This cover keeps fingers and tools out of a belt drive on the side of a robot's forearm, indoors. It closes a flat face 114 mm high that ends in a 57 mm radius about the wrist axis and runs back 258 mm from it to an edge that bows out by 13 mm and has 9 mm corners, with M3 threads 51 mm ahead of that axis on the centre line, and 75 and 229 mm behind it, 51 mm above and below. From the face the pulleys stand out 4.8 mm, and an 8 mm motor shaft stands out 11 mm at a point 142.5 mm behind the axis and 21 mm off the centre line, upward on one side of the arm and downward on the other; 1,000 are needed a year.

Only the motor shaft needs real depth, so the cover is shallow with a local bulge. It rises 8 mm with a 2 mm wall; the 6 mm inside clears the pulleys by 1.2 mm. An oval bulge up to 18 mm high covers the shaft and clears its edge by about 0.7 mm. One mould serves both sides of the arm, because a cover turned half round about the arm's length has the shaft below the centre line instead of above it. The bulge is symmetrical about that line, though this does not need it.

At 1,000 a year a mould pays, and ABS gives a tough shell in its final colour. The rim leans inward for release, and a 3 mm fillet blends the bulge in.

The five screw heads sit in tapered wells with 2.5 mm floors. Their holes are 3.6 mm rather than a closer fit, because shrinkage varies over the 280 mm between the end screws.

The model, in build123d:

```python
"""Forearm cover. It stands on the face, z = 0; x runs forward along the centre line, and the wrist axis is at x = FOREARM."""

import math
from functools import cache
from build123d import *

FOREARM = 445
DRAFT = math.tan(math.radians(1.2))
TUBE_HALF = 57
BODY_REAR = 187
BODY_ARC = 13
SIDE_SCREWS = [(216, -51), (216, 51), (370, -51), (370, 51), (FOREARM + 51, 0)]
SIDE_COVER_HIGH, BULGE_X, BULGE_BLEND, BULGE = 8, 297, 3, (103, 39, 18)  # the bulge's half axes
PLASTIC_WALL = 2.4


def outline(points):
    """A face through corners (x, y) or (x, y, radius)."""
    stops = []
    for before, here, after in zip(points[-1:] + points[:-1], points, points[1:] + points[:1]):
        p = Vector(*here[:2])
        if len(here) == 2 or not here[2]:
            stops.append([p])
            continue
        a, b = (Vector(*before[:2]) - p).normalized(), (Vector(*after[:2]) - p).normalized()
        half = math.radians(a.get_angle(b)) / 2
        stops.append([p + a * (here[2] / math.tan(half)), p + (a + b).normalized() * (here[2] / math.sin(half) - here[2]), p + b * (here[2] / math.tan(half))])
    edges = []
    for here, after in zip(stops, stops[1:] + stops[:1]):
        if len(here) == 3:
            edges.append(Edge.make_three_point_arc(*here))
        if (after[0] - here[-1]).length > 1e-6:
            edges.append(Edge.make_line(here[-1], after[0]))
    face = Face(Wire(edges))
    return face if face.normal_at().Z > 0 else -face


def panel(x0, x1, y0, y1, r=0):
    return outline([(x0, y0, r), (x1, y0, r), (x1, y1, r), (x0, y1, r)])


def lofted(sections, ruled=False):
    return Solid.make_loft([s.outer_wire() for s in sections], ruled)


def prism(face, at, high):
    return Solid.extrude(at * face, at.z_dir * high)


def ellipsoid(long, wide, high):
    with BuildPart() as egg:
        with BuildSketch(Plane.XZ):
            Ellipse(long, wide)
            Rectangle(3 * long, 2 * wide, align=(Align.CENTER, Align.MIN), mode=Mode.SUBTRACT)
        revolve(axis=Axis.X)
    return egg.part.solid() if high == wide else egg.part.solid().transform_geometry(Matrix([[1, 0, 0, 0], [0, 1, 0, 0], [0, 0, high / wide, 0]]))


def seam(both, *bodies):
    """The edges along which the faces of these bodies meet."""
    skins = [Compound(body.faces()) for body in bodies]
    return [e for e in both.edges() if all(skin.distance_to(e.position_at(t)) < 0.01 for t in (0.3, 0.7) for skin in skins)]


def blended(first, second, r, less=()):
    """Two bodies as one, with a fillet where their faces meet."""
    both = first.fuse(second).solid()
    for opening in less:
        both = both.cut(opening).solid()
    return both.fillet(r, seam(both, first, second))


def screw_wells(points, floor, d, high=90):
    """Tapered wells for screw heads in a moulded cover, or with a greater d the walls round them."""
    return [Solid.make_cone(d / 2, d / 2 + high * DRAFT, high, Plane((x, y, floor))) for x, y in points]


def core_pins(screws, d, floor):
    return [Solid.make_cylinder(d / 2, floor + 1, Plane((x, y, -1))) for x, y in screws]


def moulded(outside, room, screws, screw, hole, floor):
    """A cover's outer form and the core's, both standing on z = 0; the screws sit in wells."""
    head = 2 * screw + 1
    return outside.cut(*screw_wells(screws, floor, head)), [room.cut(*screw_wells(screws, -2, head + 1.6 * PLASTIC_WALL)), *core_pins(screws, hole, floor)]


def side_outline(inset=0.0):
    """The forearm's side: round about the wrist axis, an arc at the rear."""
    half = TUBE_HALF - inset
    with BuildSketch() as side:
        with BuildLine():
            ThreePointArc((FOREARM, -half), (FOREARM + half, 0), (FOREARM, half))
            Line((FOREARM, half), (BODY_REAR + BODY_ARC + inset / 2, half))
            ThreePointArc((BODY_REAR + BODY_ARC + inset / 2, half), (BODY_REAR + inset, 0), (BODY_REAR + BODY_ARC + inset / 2, -half))
            Line((BODY_REAR + BODY_ARC + inset / 2, -half), (FOREARM, -half))
        make_face()
        fillet(side.vertices().group_by(Axis.X)[0], max(9 - inset, 2))
    return side.sketch.face()


SIDE_COVER_WALL, SIDE_COVER_FLOOR = 2, 2.5
SIDE_COVER_HOLE = 3.6  # ISO 273 coarse, for the shrinkage over the cover's length


@cache
def forearm_cover_form():
    def solid(wall):
        low, high = -bool(wall), SIDE_COVER_HIGH - wall
        with BuildPart() as form:
            add(lofted([Pos(0, 0, z) * side_outline(0.2 + wall + 0.1 * z) for z in (low, high)], True))
            fillet(form.faces().sort_by(Axis.Z)[-1].edges(), 5 - wall)
        bulge = ellipsoid(*[a - wall for a in BULGE]).translate((BULGE_X, 0, 0)) & prism(panel(0, 600, -60, 60), Plane.XY.offset(3), 30)
        return blended(form.part.solid(), bulge.solid(), BULGE_BLEND + wall)
    return moulded(solid(0), solid(SIDE_COVER_WALL), SIDE_SCREWS, 3, SIDE_COVER_HOLE, SIDE_COVER_FLOOR)


form = forearm_cover_form()

with BuildPart() as shell:
    add(form[0])
    add(form[1], mode=Mode.SUBTRACT)

result = shell.part
```
